- One long side of the welded base frame of a robot welding cell.
- Datum: its near end. The frame is 2,470 mm long.
- Six cross members, 140 mm square, butt on its inner face, centred at 70, 720, 1,150, 1,580, 1,920 and 2,400 mm. Tops and undersides lie flush.
- Steel mounting plates and decking are welded on top.
- It rests on two feet, centred at 65 and 2,405 mm.
- Load: 4 kN at 390 mm from a positioner, and 2 kN at 2,150 mm from a robot arm. It may sag 1 mm at most.
- People pass its ends. Workshop air, spatter and dust.
- 20 a year.

The cross members fix the height at 140 mm, so the section is the choice. A square tube of 140 x 5 mm in S235 gives flat faces for the plates, decking and feet to lie on, and is sawn to 2,470 mm with no other forming. Its corners are rounded to 10 mm, so the top and bottom walls of the cross members don't meet a flat face: the gap there grows from 1.3 mm at the wall's inside to 10 mm at its outside. Those seams are welded as grooves, in several runs, and ground flush before the plates and decking go on.

Stiffness decides the wall. The 4 kN load bends the rail with 4,000 x 325 x 2,015/2,340 = 1.1 kN m, which is only about 10 MPa. With a second moment of about 8 million mm⁴, that load sags it 0.3 mm and the 2 kN load another 0.1. So it stays well inside 1 mm.

The ends stay open. Their edges are broken by 0.4 mm, inside and out, because hands and legs meet them. There are no holes: everything on this side is welded on. Paint follows after welding, so that it covers the seams too.

CAD program (FreeCAD, mm):

```python
"""Side rail."""

import FreeCAD as App
import Part
from FreeCAD import Vector

EDGE_BREAK = 0.4


def rounded_bar(side, radius, length):
    bar = Part.makeBox(side, side, length, Vector(-side / 2, -side / 2, 0))
    corners = [e for e in bar.Edges if abs(e.CenterOfMass.z - length / 2) < 0.001]
    return bar.makeFillet(radius, corners)


def square_tube(side, wall, length):
    outside = rounded_bar(side, 2 * wall, length)
    inside = rounded_bar(side - 2 * wall, wall, length)
    return outside.cut(inside)


SKID_LONG = 2470
RAIL = 140
RAIL_WALL = 5


def make_side_rail():
    rail = square_tube(RAIL, RAIL_WALL, SKID_LONG)
    end_edges = [
        e for e in rail.Edges
        if abs(e.CenterOfMass.z) < 0.001 or abs(e.CenterOfMass.z - SKID_LONG) < 0.001
    ]
    return rail.makeChamfer(EDGE_BREAK, end_edges)


result = make_side_rail()
Part.show(result)
```
